- Rear half of the cover over a delivery robot's electronics, below its lowest tray. Spilled soup must run off it, not through it.
- Datum: centre of the base; x left, y rearward, z from the ground.
- Front half: meets this one at y −25, with 3.4 mm left for a foam seal below the surface. Shared profile there: z 270 to x ±60, 278 at ±150, 310 at ±193.
- Post, 16 mm thick, under the joint at (0, −25), top z 259.
- Pillar feet: ledges at z 333, y 64 to 120, outside x ±212; M4 threads at (±223, 110).
- Base plate: top z 182, rear edge y 243.
- Rear cover: top edge about z 181, half width 214.5, rear y 251.
- Side covers hide everything outside x ±215. Inner covers begin at z 337.
- Cables reach z 250. Tray brackets start at z 339.
- A hand may lean on it.
- 2000 robots a year.

The surface is curved and closed, and 2000 a year pay for a tool, so it is moulded in black PC-ABS with a 3 mm wall. The mould opens up and down; on the robot, this half draws off toward the rear.

The top is a dish that rises to both pillars, so liquid stays away from them and leaves over the rear bevel. On a level floor soup about 3 mm deep would stay, and over the joint too, so the floor falls 8 mm from the joint to the rear lip, from z 270 down to z 262; its underside still clears the cables by 9 mm. The fall fades out toward the pillars, so the sides keep their height. The front half's floor is level up to the joint, so its designer is asked for a fall of 6 mm from there to the front lip; without it, soup can stand against the joint from that side, with only the foam to hold it. Along the joint hangs a flange, 1.8 mm thick and reaching 11 mm below the surface. It gives the foam a face to press on, and its lower edge rests on the post, which carries a leaning hand.

Two tabs reach over the pillar feet and take one M4 screw each. Both screws disappear under the side covers. The side walls are left open there, since nobody sees them and the feet need the room. At the back, two ribs inside the end wall stand on the base plate, so the deck cannot sag onto the rear cover. The lip of the dish is rounded to 8 mm for wiping.

The model, in CadQuery:

```python
"""Rear deck."""

import math
import cadquery as cq

WALL, SEAM = 3, 1
DRAFT = 1
RIB_DRAFT = 0.5
GAP_X = 202  # half the load space between the pillars
SEAM_X = 215  # where black meets white
BLACK_X = SEAM_X - SEAM / 2
RIB = 1.4
BOW_R = 1500
DECK_PLANS = [(182, BLACK_X, 247, 251, 55, 42), (336, 212.5, 245, 249, 53, 40)]
DECK_Z = DECK_PLANS[0][0]
DECK_TOP = DECK_PLANS[1][0]
DISH = [(0, 270, -225, 222, (0, -246, 232), (0, 250, 228)), (60, 270, -224, 221, (65, -245, 232), (65, 249, 228)),
        (115, 272, -220, 215, (130, -241, 234), (130, 245, 229)), (150, 278, -213, 205, (172, -235, 241), (180, 238, 233)),
        (176, 290, -204, 189, (197, -218, 262), (207, 214, 250)), (193, 310, -192, 171, (209, -198, 298), (214, 180, 296)),
        (201, 338, -180, 152, (213, -181, 338), (214, 152, 338)), (203, 365, -169, 134, (215, -168, 368), (215, 133, 366))]
DISH_FALL = [8, 8, 7, 5, 2, 0, 0, 0]  # from the joint to the rear lip, for each row of the dish
DISH_LIP_R = 8
DECK_SEAM_Y = -25  # the halves come off the robot to the front and the rear
DECK_FLANGE_T, DECK_FLANGE_H = 1.8, 11  # under each half along the seam
DECK_SEAL_SQUEEZED = 3.4
DECK_RIB_AT, DECK_RIB_L = (70, 244), 32
DECK_OPEN_X, DECK_OPEN_Y = 205.5, (-176, 149)
DECK_TAB_Y, DECK_TAB_W, DECK_TAB_X, DECK_SCREW_X, DECK_SCREW_Y = 92, 56, 230, 223, 110
CLEAR = {3: 3.4, 4: 4.5, 5: 5.5, 6: 6.6}  # ISO 273 medium
BACK = (0, 1, 0)


def tan(degrees):
    return math.tan(math.radians(degrees))


def drafted(width, depth, x, y, start, end, draft=DRAFT):
    """A block that narrows from the height start to end."""
    inset = abs(end - start) * tan(draft)
    return (
        cq.Workplane("XY", origin=(x, y, start))
        .rect(width, depth)
        .workplane(offset=end - start)
        .rect(width - 2 * inset, depth - 2 * inset)
        .loft(ruled=True)
    )


def plan(z, half, front, rear, front_r, rear_r, inset=0):
    """The base from above: straight sides, bowed ends, round corners."""
    x, front, rear, bow_r = half - inset, front - inset, rear - inset, BOW_R - inset
    bow = bow_r - math.sqrt(bow_r ** 2 - x ** 2)
    outline = (
        cq.Workplane("XY", origin=(0, 0, z))
        .moveTo(-x, bow - front)
        .threePointArc((0, -front), (x, bow - front))
        .lineTo(x, rear - bow)
        .threePointArc((0, rear), (-x, rear - bow))
        .close()
        .val()
    )
    face = cq.Face.makeFromWires(outline)
    face = face.fillet2D(front_r - inset, [v for v in face.Vertices() if v.Y < 0])
    face = face.fillet2D(rear_r - inset, [v for v in face.Vertices() if v.Y > 0])
    return face.outerWire()


def tub(plans, low, high, inset=0):
    """The base's skin through two plans, from the height low to high."""
    rows = [[a + (b - a) * (z - plans[0][0]) / (plans[1][0] - plans[0][0]) for a, b in zip(*plans)] for z in (low, high)]
    return cq.Workplane(obj=cq.Solid.makeLoft([plan(*row, inset) for row in rows], True))


def past(inset):
    """How far a shell's room runs on beyond its open side."""
    return 2 if inset else 0


def dish_section(points, run):
    """A curve across the dish, closed above the deck."""
    corners = [points[-1], *(cq.Vector(p.x, p.y, 420) for p in (points[-1], points[0])), points[0]]
    lines = [cq.Edge.makeLine(p, q) for p, q in zip(corners, corners[1:])]
    return cq.Wire.assembleEdges([cq.Edge.makeSpline(points, parameters=run), *lines])


def dish(inset):
    """What is scooped out of the deck: the dish, and the bevels that fall from its lips."""
    rows = [(-x, z, front, rear, (-a[0], *a[1:]), (-b[0], *b[1:])) for x, z, front, rear, a, b in DISH[:0:-1]] + DISH
    run, curves = [0], []
    for a, b in zip(rows, rows[1:]):
        run.append(run[-1] + math.dist(a[:2], b[:2]))
    for end, way in ((0, -1), (1, 1)):
        rim = [cq.Vector(r[0], r[2 + end], r[1] - end * fall) for r, fall in zip(rows, DISH_FALL[:0:-1] + DISH_FALL)]
        lips, creases = [], []
        for k, (p, row) in enumerate(zip(rim, rows)):
            along, down = rim[min(k + 1, len(rim) - 1)] - rim[max(k - 1, 0)], cq.Vector(*row[4 + end]) - p
            a, b = cq.Vector(along.z, 0, -along.x).normalized(), down.cross(along).normalized() * way
            lips.append(p + (a + b) * (inset / (1 + a.dot(b))))
            creases.append(lips[-1] + down * 1.5)
        curves += [lips, creases, [cq.Vector(p.x * 1.05, way * 300, p.z - 5) for p in creases]][::way]
    curves = [*curves[:3], [cq.Vector(p.x, DECK_SEAM_Y, p.z) for p in curves[2]], *curves[3:]]  # the fall starts at the joint
    return cq.Workplane(obj=cq.Solid.makeLoft([dish_section(c, run) for c in curves], True))


def is_rear_lip(edge):
    middle = edge.positionAt(0.5)
    return edge.Length() > 300 and middle.y > 200 and abs(middle.z - DISH[0][1]) < 20


def deck_body(inset=0):
    return (
        tub(DECK_PLANS, DECK_Z - past(inset), DECK_TOP + past(inset), inset)
        .cut(dish(inset))
        .edges()
        .filter(is_rear_lip)
        .fillet(DISH_LIP_R - inset)
    )


def deck_openings():
    """The deck's sides are open behind the side covers."""
    front, rear = DECK_OPEN_Y
    opening = drafted(250 - DECK_OPEN_X, rear - front, (250 + DECK_OPEN_X) / 2, (front + rear) / 2, DECK_TOP + 1, DECK_Z - 5, -0.7)
    return opening.mirror("YZ", union=True)


def along_seam(section):
    """A strip that follows the dish from side to side. Its section: distance from the seam, depth under the dish."""
    line = [cq.Vector(side * x, DECK_SEAM_Y, z) for side, rows in ((-1, DISH[:0:-1]), (1, DISH)) for x, z, *_ in rows]
    path = cq.Edge.makeSpline(line)
    under = cq.Vector(*BACK).cross(path.tangentAt(0))
    outline = cq.Wire.makePolygon([line[0] + cq.Vector(0, y, 0) + under * depth for y, depth in section], close=True)
    return cq.Workplane(obj=cq.Solid.sweep(outline, [], path))


def deck_flange():
    near, far, lean = DECK_SEAL_SQUEEZED / 2, DECK_SEAL_SQUEEZED / 2 + DECK_FLANGE_T, DECK_FLANGE_H * tan(DRAFT) / 2
    return along_seam([(near - lean, WALL / 3), (far + lean, WALL / 3), (far - lean, DECK_FLANGE_H), (near + lean, DECK_FLANGE_H)])


# Tabs hang it on the pillar feet; ribs in its end wall stand on the base plate.
ribs = drafted(RIB, DECK_RIB_L, *DECK_RIB_AT, DECK_Z, DISH[0][1], -RIB_DRAFT).mirror("YZ", union=True)
room = deck_body(WALL).cut(ribs).cut(deck_flange())
tabs = drafted(DECK_TAB_X - GAP_X, DECK_TAB_W, (DECK_TAB_X + GAP_X) / 2, DECK_TAB_Y, DECK_TOP, DECK_TOP - WALL).mirror("YZ", union=True)
screws = (
    cq.Workplane("XY", origin=(0, 0, DECK_TOP))
    .pushPoints([(-DECK_SCREW_X, DECK_SCREW_Y), (DECK_SCREW_X, DECK_SCREW_Y)])
    .circle(CLEAR[4] / 2)
    .extrude(-WALL)
)

deck_seam = cq.Plane(origin=(0, DECK_SEAM_Y + SEAM / 4, DISH[0][1] - WALL), xDir=(1, 0, 0), normal=(0, 1, -tan(RIB_DRAFT)))
rear_side = cq.Workplane(deck_seam).rect(600, 600).extrude(400)

result = deck_body().cut(room).cut(deck_openings()).union(tabs).cut(screws).intersect(rear_side)
```
